A Mecanum wheel of 203 mm diameter holds twelve free rollers between two identical plates, one turned over; design that plate. It seats on a hub end face with an 83.8 mm spigot and four M5 threads on a 95 mm circle, and the plates' inner faces are 72 mm apart. Roller axes lie at 45° to the wheel axle, 87.5 mm from it, and cross midway between the plates. Each roller turns on a sleeve 76 mm long, clamped between the plates by an M5 bolt. Seen from the roller side, the end of each roller that this plate holds is displaced clockwise from the roller's middle. A hub cap needs two M3 threads, opposite each other on a 144 mm circle. One roller may carry 0.9 kN toward the axle and 350 N along its own axis. 400 plates are needed a year.

Each roller end needs a small face square to an axis at 45°. Tabs bent out of the disc give all twelve in one piece, so the plate is laser-cut from 3 mm S355 and its tabs are bent one by one.

The roller's weight load lies in the plane of the tab, where it is stiff. The force along the roller bends it the weak way, so the tab widens from 14 mm at its eye to 22 mm at the bend. If one tab takes everything, 350 N × 11.7 mm / 33 mm³ = 124 MPa.

A round relief of 6 mm radius ends each bend, so the sheet doesn't tear there and the next tab's back can run into it. The bend radius equals the sheet's thickness. The 84 mm bore centres on the hub's spigot, and 5.2 mm holes take the axle bolts. The eyes end about 2.5 mm inside the wheel's circle, so only the rollers touch the floor.

The model, in FreeCAD:

```python
"""Wheel plate A."""

import math
import FreeCAD as App
import Part
from FreeCAD import Vector

WHEEL_D = 203
AXLE_Z = WHEEL_D / 2
CLEAR = {3: 3.4, 4: 4.5, 5: 5.5, 6: 6.6, 8: 9}
ROLLERS = 12
ROLLER_R = 14
ROLLER_ORBIT = AXLE_Z - ROLLER_R
TAB_SPAN, TAB_W, TAB_HOLE = 76, 14, 5.2  # between the two tabs of one roller
TAB_ROOT, RELIEF_R, TOOTH_BACK = 22, 6, 65  # a tab widens to its bend, over a round relief; slope of its back
PLATE_T, PLATE_BORE = 3, 84
WHEEL_GAP = 72
HUB_PCD, CAP_PCD = 95, 144
Z = Vector(0, 0, 1)


def sin(a):
    return math.sin(math.radians(a))


def cos(a):
    return math.cos(math.radians(a))


def tan(a):
    return math.tan(math.radians(a))


def circle_of(pcd, count, start=0):
    return [(pcd / 2 * cos(start + 360 * k / count), pcd / 2 * sin(start + 360 * k / count)) for k in range(count)]


def line(a, b):
    return Part.LineSegment(a, b).toShape()


def arc(a, b, c):
    return Part.Arc(a, b, c).toShape()


def around(centre, radius, angle):
    return centre + Vector(radius * cos(angle), radius * sin(angle), 0)


def drill(x, y, d):
    return Part.makeCylinder(d / 2, PLATE_T + 2, Vector(x, y, -1))


def k_factor(radius, t):
    return 0.38 if radius <= t else 0.43 if radius <= 3 * t else 0.5


def allowance(angle, radius, t):
    return math.radians(abs(angle)) * (radius + k_factor(radius, t) * t)


TAB_CORNER = TAB_SPAN / 2 * math.sqrt(2) - WHEEL_GAP / 2
TAB_FOOT = TAB_CORNER - PLATE_T * tan(22.5)
TAB_START = TAB_FOOT + allowance(45, PLATE_T, PLATE_T)
TAB_EYE = TAB_START + WHEEL_GAP / 2 * math.sqrt(2) - TAB_SPAN / 2 - PLATE_T * tan(22.5)
TAB_HIGH = ROLLER_ORBIT + TAB_W / 2
TAB_LOW = TAB_HIGH - TAB_ROOT


def disc_flat():
    """The flat plate, with the root of every tab and the reliefs between them."""
    step = 360 / ROLLERS
    relief = Vector(TAB_FOOT, TAB_LOW - RELIEF_R, 0)
    behind = App.Rotation(Z, step).multVec(relief)
    back = around(behind, RELIEF_R, TOOTH_BACK - 90)  # its back runs into the relief of the tab behind it
    next_back = App.Rotation(Z, -step).multVec(back)

    # rounded corner at the top of the back
    corner = Vector(back.x + (TAB_HIGH - back.y) / tan(TOOTH_BACK), TAB_HIGH, 0)
    radius = 5
    trim = radius * tan(TOOTH_BACK / 2)
    round_start = around(corner, -trim, TOOTH_BACK)
    round_end = corner + Vector(trim, 0, 0)
    round_mid = around(round_end - Vector(0, radius, 0), radius, 90 + TOOTH_BACK / 2)

    high, low = Vector(TAB_FOOT, TAB_HIGH, 0), Vector(TAB_FOOT, TAB_LOW, 0)
    tooth = [
        line(back, round_start),
        arc(round_start, round_mid, round_end),
        line(round_end, high),
        line(high, low),
        arc(low, around(relief, RELIEF_R, (360 + TOOTH_BACK - step) / 2), next_back),
    ]
    edges = [e.rotated(Vector(0, 0, 0), Z, -step * k) for k in range(ROLLERS) for e in tooth]
    return Part.Face(Part.Wire(edges))


def tab_flat():
    """The tab beyond its bend, before folding."""
    long, rise, eye = TAB_EYE - TAB_START, ROLLER_ORBIT - TAB_LOW, TAB_W / 2
    taper = math.degrees(math.atan2(rise, long) - math.asin(eye / math.hypot(long, rise)))
    centre = Vector(TAB_EYE, ROLLER_ORBIT, 0)
    low, high = Vector(TAB_START, TAB_LOW, 0), Vector(TAB_START, TAB_HIGH, 0)
    tangent, top = around(centre, eye, taper - 90), Vector(TAB_EYE, TAB_HIGH, 0)
    return Part.Face(Part.Wire([
        line(low, tangent),
        arc(tangent, around(centre, eye, 0), top),
        line(top, high),
        line(high, low),
    ]))


# bend and tab, folded up by 45 degrees
axis, way = Vector(TAB_FOOT, 0, 2 * PLATE_T), Vector(0, -1, 0)
section = Part.Face(Part.makePolygon([
    Vector(TAB_FOOT, TAB_LOW, 0),
    Vector(TAB_FOOT, TAB_HIGH, 0),
    Vector(TAB_FOOT, TAB_HIGH, PLATE_T),
    Vector(TAB_FOOT, TAB_LOW, PLATE_T),
    Vector(TAB_FOOT, TAB_LOW, 0),
]))
bend = section.revolve(axis, way, 45)

tab = tab_flat().extrude(Vector(0, 0, PLATE_T))
tab = tab.cut(drill(TAB_EYE, ROLLER_ORBIT, TAB_HOLE))
tab = tab.translated(Vector(TAB_FOOT - TAB_START, 0, 0)).rotated(axis, way, 45)

plate = disc_flat().extrude(Vector(0, 0, PLATE_T))
folds = [s.rotated(Vector(0, 0, 0), Z, 360 * k / ROLLERS) for k in range(ROLLERS) for s in (bend, tab)]
plate = plate.multiFuse(folds).removeSplitter()

holes = [drill(0, 0, PLATE_BORE)]
holes += [drill(x, y, CLEAR[5]) for x, y in circle_of(HUB_PCD, 4)]
holes += [drill(x, y, 3) for x, y in circle_of(CAP_PCD, 2, 90)]  # M3 threads
plate = plate.cut(holes)

result = plate
Part.show(result)
```
